- Holds a round steel blank, 17 mm across, in an air gripper. Two blocks face each other, and the blank lies along the gripper's axis.
- Finger behind it: 19.05 mm wide, 6.35 mm thick. When it grips, it leans 13° outward, and the top edge of its inner face is 24.7 mm from the blank's axis.
- Datum: that top edge, measured down the finger. At 6.1 and 18.8 mm, 5 mm either side of the middle, come two #10-32 screws, 12.7 mm long, on one diagonal and two Ø4.77 dowels on the other. Seen from the blank, with the top edge up, the upper screw is on the left. The dowels sit 6.35 mm deep and must stay tight.
- Force: up to 57 N, at the middle of the block's height.
- Steel blanks rub it for two million cycles.
- Fitters change it for other blanks. 600 a year.

The front must be hard against steel blanks, while the dowel seats in the back must keep their reamed size. C45 allows both. The block is milled, tapped and reamed soft, and then only the vee is induction hardened. The reamed seats stay 3.2 mm or more from its surface.

The back is bevelled by 13°, which cancels the finger's lean, so the vee stands parallel to the blank. A 90° vee touches a 17 mm round when its root is 8.5 × √2 = 12.0 mm from the axis. With 20 mm of block and a vee 7.2 mm deep, the root lies at 24.7 − 20 + 7.2 = 11.9 mm.

The root is milled out with a 1.5 mm round, because a sharp corner could crack in the quench. The height is 25.4 mm, which covers both rows of holes. Threads are 7.8 mm deep for 6.35 mm of screw.

CAD program (CadQuery, mm):

```python
"""V-block. The origin is on the top edge of its back, with z up and the blank toward -x.

FINGER_HOLE_Z counts up the finger from the jaw's pivot, which lies FINGER_L down the finger from that edge.
"""

from math import cos, radians, sin, tan
import cadquery as cq

IN = 25.4
EDGE = 0.3  # broken edges
DRILL_POINT = 140
NO10_D, NO10_CORE = 0.190 * IN, 4.05  # #10-32 UNF
MOUTH = 0.2  # countersink of tapped and drilled holes
DOWEL_CORE = 4.55
DOWEL_TIGHT = 4.75
DOWEL_DEPTH, DOWEL_DRILL = IN / 4, 7.5  # the dowel stops where the reamer ends
JAW_W = 3 / 4 * IN
FINGER_L = 45.8
JAW_EDGE = 0.2
FINGER_HOLE_Y, FINGER_HOLE_Z = 5, (27, 39.7)
BLOCK_SCREWS = [(-FINGER_HOLE_Y, FINGER_HOLE_Z[0]), (FINGER_HOLE_Y, FINGER_HOLE_Z[1])]
BLOCK_DOWELS = [(-y, z) for y, z in BLOCK_SCREWS]  # the other diagonal; the dowels end halfway through the finger
BLOCK_L, BLOCK_H, BLOCK_BEVEL = 20, IN, 13
VEE_DEPTH = 7.2  # a 90 degree vee
VEE_RELIEF_D, VEE_RELIEF_DEPTH = 1.5, 7.3  # rounds its root for the quench
BLOCK_TAP, BLOCK_DRILL = 7.8, 9.6
BLOCK_OUTLINE = [(0, 0), (-BLOCK_L, 0), (-BLOCK_L, -BLOCK_H), (-BLOCK_H * tan(radians(BLOCK_BEVEL)), -BLOCK_H)]
BEVEL_SIN, BEVEL_COS = sin(radians(BLOCK_BEVEL)), cos(radians(BLOCK_BEVEL))
BLOCK_BACK = cq.Plane(
    origin=(-FINGER_L * BEVEL_SIN, 0, -FINGER_L * BEVEL_COS),
    xDir=(0, 1, 0),
    normal=(BEVEL_COS, 0, -BEVEL_SIN),
)  # carries the finger's heights on to the block's back


def point_length(d):
    return d / 2 / tan(radians(DRILL_POINT / 2))


def blind_holes(points, core, depth, d, full, mouth):
    """Cutters on the block's back: drilled to depth, opened to d as far as full, and countersunk."""
    cutter = (
        cq.Workplane("XZ")
        .polyline([
            (0, 0),
            (d / 2 + mouth, 0),
            (d / 2, -mouth),
            (d / 2, -full),
            (core / 2, -full),
            (core / 2, -depth),
            (0, -depth - point_length(core)),
        ])
        .close()
        .revolve(360, (0, 0), (0, 1))
        .val()
    )
    return cq.Workplane(BLOCK_BACK).pushPoints(points).eachpoint(lambda loc: cutter.moved(loc), True)


block = (
    cq.Workplane("XZ")
    .polyline(BLOCK_OUTLINE)
    .close()
    .extrude(JAW_W / 2, both=True)
    .edges("|Y")
    .fillet(EDGE)
    .faces("<Y or >Y")
    .edges()
    .chamfer(JAW_EDGE)
)

vee_plane = cq.Workplane("XY", origin=(-BLOCK_L, 0, 0))
vee = vee_plane.polygon(4, 2 * VEE_DEPTH).extrude(-BLOCK_H)
relief = vee_plane.slot2D(2 * VEE_RELIEF_DEPTH, VEE_RELIEF_D).extrude(-BLOCK_H)
block = block.cut(vee.union(relief))

# tapped blind holes for the screws
block = block.cut(blind_holes(BLOCK_SCREWS, NO10_CORE, BLOCK_DRILL, NO10_D, BLOCK_TAP, MOUTH))
# blind holes, reamed tight for the locating dowels
block = block.cut(blind_holes(BLOCK_DOWELS, DOWEL_CORE, DOWEL_DRILL, DOWEL_TIGHT, DOWEL_DEPTH, EDGE))

result = block
```
